At the tip of a loader's boom, two side plates carry the pin from which a felling head hangs. They are alike. Measure from the pin's axis, back along the boom and up.

- The pin is 30 mm. Its head has two flats, 36 mm apart, and it must not turn.
- A plate closes the boom 165 mm behind the pin, from 28 mm below to 148 mm above. The lugs are welded to it.
- A cross plate joins the lugs at 70 to 80 mm back, 60 to 112 mm up.
- A hose cover is fixed outside with M10 bolts at (85, 53), (140, 18) and (142, 86).
- The hanging link swings at least 45° each way. It grows too wide to pass between the lugs about 90 mm from the pin.
- Design load: 15 kN on the pair. 120 a year.

Strength is the easy part here. The outline is set by the swinging link, the cross plate and the cover's bolts.

I cut the lug from 20 mm S355 by laser. That thickness gives the three M10 bolts a full thread in the plate, so no nuts are needed behind. Below, a hollow of 80 mm radius keeps the plate out of the link's way. Above, the edge rises behind a 28 mm hollow to cover the cross plate. The rear edge is 148 mm high for the weld.

Between the hollows the neck is 78 mm wide. Half the load, 7.5 kN, acts about 62 mm ahead of it and makes 23 MPa.

Round the pin the radius is 48 mm, and the bore is reamed. A blind M8 thread 25 mm above the axis takes a screw whose head lies against the pin's flat.

The model, in CadQuery:

```python
"""Nose lug."""

import math
import cadquery as cq

COARSE = {6: 1, 8: 1.25, 10: 1.5, 12: 1.75, 16: 2, 20: 2.5}
RAM_PIN = 25
ARM_PIN = 30
NOSE_T = 20
NOSE_END = 165
INNER = (61, -28, 148)
COVER_BOLTS = [(85, 53), (140, 18), (142, 86)]


def polar(r, angle, about=(0, 0)):
    return about[0] + r * math.cos(math.radians(angle)), about[1] + r * math.sin(math.radians(angle))


def heading(a, b):
    return math.degrees(math.atan2(b[1] - a[1], b[0] - a[0]))


def belt(*circles):
    """The outline that runs anticlockwise over circles (x, y, r), tangent to each; a negative r is a hollow."""
    pairs = list(zip(circles, circles[1:] + circles[:1]))
    normals = [heading(a, b) - math.degrees(math.acos((a[2] - b[2]) / math.dist(a[:2], b[:2]))) for a, b in pairs]
    outline = cq.Workplane("XY").moveTo(*polar(circles[0][2], normals[-1], circles[0]))
    for (a, b), before, after in zip(pairs, normals[-1:] + normals, normals):
        turn = (after - before) % 360 - 360 * (a[2] < 0)
        if a[2]:
            outline = outline.threePointArc(polar(a[2], before + turn / 2, a), polar(a[2], after, a))
        outline = outline.lineTo(*polar(b[2], after, b))
    return outline.close()


def blind_tap(at, d, depth):
    """A blind tapped hole, upwards from a point; it is drilled three pitches deeper."""
    lead = COARSE[d]
    core = round((d - lead) * 20) / 20
    drilled = depth + 3 * lead
    return (
        cq.Workplane("XZ", origin=at)
        .polyline([(0, 0), (d / 2, 0), (d / 2, depth), (core / 2, depth), (core / 2, drilled), (0, drilled + 0.3 * core)])
        .close()
        .revolve(360, (0, 0), (0, 1))
    )


FLATS = {RAM_PIN: 32, ARM_PIN: 36}  # of a nutted pin's head, for the spanner


def stop_screw_off(d):
    """From a pin's middle to the screw whose head lies against a flat, and keeps the pin from turning."""
    return FLATS[d] / 2 + 7


BRIDGE_AT = (70, 60, 112)  # the cross plate: its front face behind the pin, and its lower and upper edges above the pin

y, low, high = BRIDGE_AT

result = (
    belt((0, 0, 48), (104, -96, -80), (NOSE_END, INNER[1], 0), (NOSE_END, high + 8, 0), (y + 6, high, 8), (y - 32, low + 18, -28))
    .extrude(NOSE_T)
    .faces(">Z")
    .workplane(origin=(0, 0, 0))
    .pushPoints([(0, 0)])
    .hole(ARM_PIN)
    .pushPoints(COVER_BOLTS)
    .hole(10)
    .cut(blind_tap((0, stop_screw_off(ARM_PIN), 0), 8, 12))
)
```
